- Holds a satellite antenna upright on a drone's rear arm.
- Datum: the arm tube's axis at the antenna's station; x outward along the arm, z up, in mm.
- Tube: carbon, 25 outside, with a 7 mm hole on top at x = 0 for the antenna's coax. The mount slides on from the tube's outer end with the coax, 1.8 thick, already fitted and leading inboard.
- Antenna: 25.5 across, 42 high, 19 g. It screws onto an SMA jack with a 1/4-36 thread and a hexagon 8 across flats, which is fitted from behind a panel 2 thick.
- The antenna's position along the arm is set at assembly, then fixed.
- A rotor turns below: stay above z = -35.
- The motor pod's clamp, 29 across, is fitted on the tube afterwards and begins at x = 13.6: stay inboard of it.
- Rain; knocks in handling.
- 300 a year.

A round clamp, a pedestal and a keyed pocket for the jack meet in one small piece. Sintered PA12 makes it whole, without a tool, and is tough enough for knocks.

The ring is 31 mm across and 25 mm long, with a 25.2 mm bore that slides on the tube. A 2 mm slit below lets one M3 screw close it. The screw passes one ear and ends in a brass insert in the other, since a thread in nylon would wear. The ears end 24 mm below the axis, well clear of the rotor.

Above, the ring runs up into a round pedestal 26 mm across, so the antenna's foot is fully carried. Its seat is 31 mm above the axis, and its side stops 0.6 mm short of the pod's clamp. Under a 2 mm panel a hexagonal pocket, 8.2 mm across flats, keeps the jack from turning as the antenna is screwed on. The jack is bonded there, since the pocket is open below and would let it drop while the antenna is off.

A groove 2.2 mm wide runs from that pocket to the inboard edge. The coax lies in it while the mount slides along the tube.

The part in OpenSCAD (millimetres):

```openscad
// Helix mount. A pinch clamp on a rear tube, which flares into the pedestal for a positioning antenna.

$fn = 96;
eps = 0.01;

CLEAR_3 = 3.4;
TUBE_D = 25;
COAX_GROOVE = 2.2;
SMA_D = 6.35;
SMA_AF = 8;
SMA_PANEL = 2;
MAST_W = 25;
MAST_D = 26;
MAST_H = 31;
MAST_RING = 31;
MAST_FLARE = 22;
MAST_CHAMFER = 0.5;
MAST_SCREW_Z = -19;
EAR_W = 12;
SLIT = 2;

module drill(d, depth) {
    translate([0, 0, -depth])
        cylinder(d = d, h = depth + eps);
}

// An SMA jack's hexagon lies keyed behind a thin panel.
module jack_pocket(depth) {
    drill(SMA_D + 0.25, SMA_PANEL + eps);
    translate([0, 0, -SMA_PANEL - depth])
        cylinder(r = (SMA_AF / 2 + 0.1) / cos(30), h = depth, $fn = 6);
}

// From the jack's pocket to the inboard edge: the coax lies in it while the mount slides along the tube
module coax_groove() {
    translate([-MAST_W, -COAX_GROOVE / 2, TUBE_D / 2 - COAX_GROOVE])
        cube([MAST_W, COAX_GROOVE, 2 * COAX_GROOVE]);
}

module flare() {
    intersection() {
        cylinder(d1 = MAST_RING, d2 = MAST_D, h = MAST_FLARE);
        translate([-MAST_W / 2, -MAST_RING, -eps])
            cube([MAST_W, 2 * MAST_RING, MAST_H]);
    }
}

module pedestal() {
    cylinder(d = MAST_D, h = MAST_H - MAST_CHAMFER);
    translate([0, 0, MAST_H - MAST_CHAMFER])
        cylinder(r1 = MAST_D / 2, r2 = MAST_D / 2 - MAST_CHAMFER, h = MAST_CHAMFER);
}

module ears() {
    rotate([90, 0, 0])
        linear_extrude(EAR_W, center = true)
            hull()
                for (y = [0, 4])
                    translate([0, MAST_SCREW_Z + y])
                        circle(d = 10);
}

difference() {
    union() {
        flare();
        rotate([0, 90, 0])
            cylinder(d = MAST_RING, h = MAST_W, center = true);
        pedestal();
        ears();
    }
    rotate([0, 90, 0])
        cylinder(r = TUBE_D / 2 + 0.1, h = 2 * MAST_W, center = true);
    translate([-MAST_W, -SLIT / 2, -MAST_RING])
        cube([2 * MAST_W, SLIT, MAST_RING]);
    translate([0, -EAR_W / 2, MAST_SCREW_Z])
        rotate([90, 0, 0])
            drill(CLEAR_3, EAR_W / 2);
    translate([0, EAR_W / 2, MAST_SCREW_Z])
        rotate([-90, 0, 0])
            drill(4, EAR_W / 2);
    translate([0, 0, MAST_H])
        jack_pocket(MAST_H - SMA_PANEL);
    coax_groove();
}
```
